A spray gun on a pipe crawler comes off its bracket every shift for cleaning. It hangs on two studs that stay in the gun; design the thinner one.

Measured from the face where gun and bracket meet:
- Gun side: M6 thread, 10 deep.
- Bracket side: blind hole, Ø10.2, 23 deep.
- An M6 set screw enters the hole from the side, centred 11 from the face, and must keep the stud from sliding out.
- Gun 1.6 kg, its middle 24 from the face; assume that this stud carries it alone.
- Polyurea spray, solvent, and a set screw tightened daily.
- 20 a year.

The stud must bear daily clamping and solvent, so it is turned from 420 stainless.

The shank is 10 mm thick and 22 long: 0.1 play all round and 1 mm short of the hole's bottom, so gun and bracket meet face to face. Round the set screw's place the shank is necked to 8 mm over a width of 6.4. The screw's tip drops into the neck and holds the stud even if it works slightly loose, and any burr it raises stays below the shank's surface.

The M6 end is 8.5 long, with a 4.6 mm relief at the shoulder, the weakest section. There 16 N × 24 mm gives about 40 N/mm², which is little. A 5 mm hexagon socket in the free end tightens the stud into the gun.

CAD program (OpenSCAD, mm):

```openscad
// Gun stud.

$fn = 96;
eps = 0.01;

// the gun comes off for cleaning by two set screws, and goes back one way only
STUD_DS = [10, 12];
STUD_L = 22;
STUD_TIP = -8.5;
STUD_NECK = 11;
STUD_NECK_R = 4;

STUD_RELIEF = [-1.5, 1.5, 2.3];                       // z, width, floor radius
STUD_GROOVE = [STUD_NECK - 3.2, 6.4, STUD_NECK_R];    // z, width, floor radius
STUD_SOCKET = [5, 4];                                 // across flats, depth
STUD_HOLE = [5.2, 5];                                 // diameter, depth

TIP_R = 3;
TIP_CHAMFER = 0.7;
HEAD_CHAMFER = 0.8;

d = STUD_DS[0];


// The (radius, z) outline of a groove.
function groove(r, z, width, floor_r) =
    [[r, z], [floor_r, z], [floor_r, z + width], [r, z + width]];

module stud_section(d) {
    relief = groove(TIP_R, STUD_RELIEF[0], STUD_RELIEF[1], STUD_RELIEF[2]);
    polygon([
        [0, STUD_TIP],
        [TIP_R - TIP_CHAMFER, STUD_TIP],
        [TIP_R, STUD_TIP + TIP_CHAMFER],
        relief[0], relief[1], relief[2],
        [d / 2, 0],
        each groove(d / 2, STUD_GROOVE[0], STUD_GROOVE[1], STUD_GROOVE[2]),
        [d / 2, STUD_L - HEAD_CHAMFER],
        [d / 2 - HEAD_CHAMFER, STUD_L],
        [0, STUD_L]
    ]);
}

// A blind hole down from the origin, with the cone of the drill's point.
module blind_hole(d, depth) {
    rotate_extrude()
        polygon([
            [0, -depth - 0.3 * d],
            [d / 2, -depth],
            [d / 2, eps],
            [0, eps]
        ]);
}

// A hexagonal socket down from the origin.
module socket(flats, depth) {
    translate([0, 0, -depth])
        cylinder(r = flats / 2 / cos(30), h = depth + eps, $fn = 6);
}

difference() {
    rotate_extrude() stud_section(d);
    translate([0, 0, STUD_L]) {
        blind_hole(STUD_HOLE[0], STUD_HOLE[1]);
        socket(STUD_SOCKET[0], STUD_SOCKET[1]);
    }
}
```
